Guard hoops of 28 mm tube stand out level from a router's column, and each of three tube ends needs a fixing to the column's wall, which makes 180 a year. The wall is 10 mm steel plate that can be reached only from outside and leans back 4.4 degrees; the tube's end stops 3 mm short of it. Someone leaning on a hoop may press down with 400 N as far as 480 mm from the wall, and the hoop has to come off for access to the tools behind it.

The hoop must be removable and the wall has no back access, so the tab is welded to the tube and screwed into threads in the wall. It is a flat S235 plate, 105 x 55 x 10 mm, laser-cut with 8 mm corners.

Two M8 screws sit 38 mm above and below the tube. Upright is the strong way round: 400 N at 480 mm is 192 N·m, and from the upper screw to the tab's lower edge is 90 mm, so the screw sees about 2.1 kN. The spacing also leaves room for the weld and the screw heads.

The tube enters a 29 mm hole. With the tube's end 3 mm off the wall, the 4.4 degree lean uses up 0.54 mm of that play, so the hole can stay square to the plate and no slanted cut is needed. The 0.46 mm that is left is for what the tube and the laser cut vary by. A 28.6 mm hole would leave only 0.06 mm, and a tab that is tight on its tube can't lean far enough to lie flat on the wall. The screw holes are 9.5 mm, to take up the error of a bent and welded hoop.

The model, in CadQuery:

```python
"""Hoop tab, drawn lying flat: X runs up the wall, Z out from it, and the wall's face is at Z = 0."""

import cadquery as cq

TAB_T = 10
TAB_HOLES = [(-38, 0), (38, 0)]
HOOP_D = 28

bore = HOOP_D + 1  # the wall's lean takes 0.54 of this play

tab = (
    cq.Workplane("XY")
    .box(105, 55, TAB_T, centered=(True, True, False))
    .edges("|Z")
    .fillet(8)
    .cut(cq.Workplane("XY").circle(bore / 2).extrude(TAB_T))
    .cut(cq.Workplane("XY").pushPoints(TAB_HOLES).circle(9.5 / 2).extrude(TAB_T))
)

result = tab
```
